- Closes the inner end of a removable left wing and seats it on the fuselage's side, an upright face 90 mm from the centreline. By the spar this face is flat up to 15 mm above the spar's axis, and rounds inward above that with a radius of 20 mm. The wing rises 1.5 degrees outward, and its chord rises 2 degrees toward the nose.
- Skins start 94 mm from the centreline: 0.9 mm thick, inner chord 334 mm, section 15 % thick. The chord starts 119 mm forward of the spar's axis and lies 5.7 mm below it.
- Through it, as diameter, distance forward of the spar's axis along the chord and height from it square to the chord, in mm: spar 38, 0, 0; threaded pin 8, 70, -1.7; plain pin 8, -135, -2.7; lead plug 9, -156, -3.7; fuel plug 11, -107, -5.7; air plug 7, 101, -4.7. All stay in this part.
- Room: up to 114 mm from the centreline.
- Load: the spar takes the bending. The pins take the wing's twist, 10 N m, in holes in the fuselage 80 to 88 mm from the centreline.
- Sun, petrol. 20 a year.

Six bores, an aerofoil outline and a leaning face would mean several set-ups if machined. At 20 a year I sinter the rib in PA12, which stands petrol, and paint it.

It has two steps. The outer flange follows the outside of the skins, and its face leans 1.5 degrees so that it lies flat on the fuselage. Its top edge reaches past the flat along most of the chord, and by the spar, 26 mm above the spar's axis, it stands about 3.5 mm off the rounding. Behind it a spigot fits inside the skins with 0.1 mm for glue and runs to 106 mm from the centreline. That gives the pins and plugs a long bonded seat.

The twist loads the pins, 205 mm apart, with 10 / 0.205 = 49 N each. This acts 14 mm inboard of the middle of the pin's 16 mm seat, so the pin also tips in its bore: 49 / (8 x 16) x (1 + 6 x 14 / 16) = 2.4 MPa at the bore's mouth. PA12 bears over 40 MPa. Bores are 0.2 mm over size for glue.

Material between the bores does little, so two pockets, a 66 x 28 mm slot and an oval, are sunk from the wing side. They leave a closed face about 4 mm thick.

The model, in CadQuery:

```python
"""Left root rib."""

import math
import cadquery as cq

HULL_W = 90
GLUE = 0.1
WING = [(94, 1054), (820, 1054), (1615, 1017), (1940, 880)]
WING_EDGE = ((94, 720), (820, 720), (1940, 745))  # trailing edge
FOIL = [(0, 0, 0), (0.004, 1.4, 1.2), (0.0125, 2.6, 2.05), (0.025, 3.7, 2.85), (0.05, 5.05, 3.8), (0.1, 6.8, 4.85), (0.2, 8.65, 5.55),
        (0.3, 9.3, 5.55), (0.4, 9.1, 5.2), (0.5, 8.2, 4.6), (0.6, 6.7, 3.8)]
ROOT = WING[0][0]
SKIN = 0.9
DIHEDRAL = 1.5
INCIDENCE = 2
SPAR_X = 935
SPAR_Z = 5.7
SPAR_D = 38
JOINER_Z = 178
ROOT_T = 12
ROOT_PINS = ((1005, 4), (800, 3))
ROOT_PIN_D = 8
WING_PLUG_D = 9
FUEL_PLUG_D = 11
PITOT_PLUG_D = 7
WING_WAYS = {"lead": (779, 2, WING_PLUG_D + 2 * GLUE), "fuel": (828, 0, FUEL_PLUG_D + 2 * GLUE), "pitot": (1036, 1, PITOT_PLUG_D + 2 * GLUE)}  # x, z, hole
LEFT_WING = (
    cq.Location((SPAR_X, 0, JOINER_Z), (1, 0, 0), DIHEDRAL)
    * cq.Location((0, 0, 0), (0, 1, 0), -INCIDENCE)
    * cq.Location((-SPAR_X, 0, -SPAR_Z))
)


def section_plane(y):
    """A workplane across the wing at y: local x forward, local y up, normal towards the centreline."""
    return cq.Workplane("XZ", origin=(0, y, 0))


def foil_side(up, out, end):
    """One side of the root section, grown by out: the curved part's points and its two end tangents, then the trailing edge at x = end."""
    nose, tail = WING[0][1], WING_EDGE[0][1]
    size, column = nose - tail, 1 if up > 0 else 2
    slope = FOIL[-1][column] / 100 / (1 - FOIL[-1][0])
    base = [cq.Vector(nose - r[0] * size, up * r[column] * size / 100) for r in FOIL]
    ways = [
        cq.Vector(0, up),
        *((b - a).normalized() + (c - b).normalized() for a, b, c in zip(base, base[1:], base[2:])),
        cq.Vector(-1, -up * slope).normalized(),
    ]
    points = [p + cq.Vector(w.y, -w.x).normalized() * (up * out) for p, w in zip(base, ways)]
    lift = out * math.hypot(1, slope)
    return points, [ways[0], ways[-1]], (end, up * ((end - tail) * slope + lift))


def wing(out, start, end, tail):
    """The left wing's root between two stations, grown by out from the skin's inner face and ending at x = tail."""
    top, top_ways, top_tail = foil_side(1, out, tail)
    low, low_ways, low_tail = foil_side(-1, out, tail)
    return (
        section_plane(end)
        .spline(top, tangents=top_ways, scale=False)
        .lineTo(*top_tail)
        .lineTo(*low_tail)
        .lineTo(low[-1].x, low[-1].y)
        .spline(low[::-1], tangents=[w * -1 for w in low_ways[::-1]], scale=False)
        .close()
        .extrude(end - start)
    )


def make_left_root_rib():
    """Closes the wing; its face leans with the dihedral to lie on the fuselage's side.
    x points forward, y outward from the centreline and z up from the chord; the spar's axis is at x 935, z 5.7."""
    outer = ROOT + ROOT_T
    edge = WING_EDGE[0][1]
    closure = wing(SKIN, ROOT - 8, ROOT - GLUE, edge - SKIN).union(wing(-GLUE, ROOT - 1, outer, edge + 8))

    hull = cq.Workplane("XY").box(600, HULL_W + GLUE, 400, centered=False).translate((600, 0, 0))
    closure = closure.cut(cq.Workplane(obj=hull.val().moved(LEFT_WING.inverse)))

    for x, z, d in [(SPAR_X, SPAR_Z, SPAR_D + 2 * GLUE), *WING_WAYS.values(), *[(*p, ROOT_PIN_D + 2 * GLUE) for p in ROOT_PINS]]:
        closure = closure.cut(section_plane(outer).moveTo(x, z).circle(d / 2).extrude(outer - 50))

    closure = closure.cut(section_plane(outer).center(875, 5).slot2D(66, 28).extrude(ROOT_T))
    closure = closure.cut(section_plane(outer).center(977, 6).ellipse(16, 19).extrude(ROOT_T))
    return closure


result = make_left_root_rib()
```
